When a bottle jack is taken out of its press for service, someone has to carry it. Design the swinging handle for that.

The jack's tank is a cylinder 111 mm in diameter. Two studs stand out from it on opposite sides, 177 mm above the jack's underside. Each has a 4 mm shank, 4.6 mm long, under an 8 mm head. The studs are put through the handle before they are joined to the tank.

The top of the jack is 58 mm above the studs, and fingers must fit between it and the raised handle. In the press a plate lies directly on the jack's top, so the handle must fold down and rest against the tank. Allow 15 kg for the jack with its oil, possibly held at one point in the middle of the grip. The air is damp. We need 3,000 a year.

A U of steel strip is enough: laser cut flat, then bent twice with a 3 mm inside radius. It is 10.5 mm wide and 3.04 mm thick.

The legs are 113 mm apart inside, which leaves 1 mm a side round the tank and about 0.5 mm of play under the stud heads. From the studs to the inside of the grip is 88 mm. Raised, the grip is 30 mm above the jack's top, so fingers fit. Folded down, it passes the tank's 55.5 mm radius and leans against the wall.

With 15 kg hung from the grip's middle, 147 N x 116 mm / 4 = 4.3 N m, and the strip's 16.2 mm³ modulus gives about 264 MPa. S235 would yield, so it is S355.

The leg ends are rounded about 4.3 mm holes for the studs. The strip's width leaves 3.1 mm of metal beside each hole, just over its thickness. It is painted.

CAD program (CadQuery, mm):

```python
"""Bail, drawn grip down. The origin is midway between the studs, on their axis, 177 mm above the jack's underside."""

import cadquery as cq

BAIL_GAP = 113
BAIL_L = 88
BAIL_W = 10.5
BAIL_T = 3.04
BAIL_R = 3
BAIL_HOLE = 4.3


def rounded_block(width, height, z, r):
    """Block standing on z, with its two lower corners rounded."""
    return (
        cq.Workplane("XZ", origin=(0, 0, z))
        .rect(width, height, centered=(True, False))
        .extrude(BAIL_W, both=True)
        .edges("|Y and <Z")
        .fillet(r)
    )


bail = rounded_block(
    BAIL_GAP + 2 * BAIL_T, BAIL_L + BAIL_W, -BAIL_L - BAIL_T, BAIL_R + BAIL_T
).cut(rounded_block(BAIL_GAP, BAIL_L + BAIL_W, -BAIL_L, BAIL_R))

side = (
    cq.Workplane("YZ")
    .moveTo(0, -BAIL_L)
    .slot2D(2 * BAIL_L + BAIL_W, BAIL_W, 90)
    .moveTo(0, 0)
    .circle(BAIL_HOLE / 2)
    .extrude(BAIL_GAP, both=True)
)

result = bail.intersect(side)
```
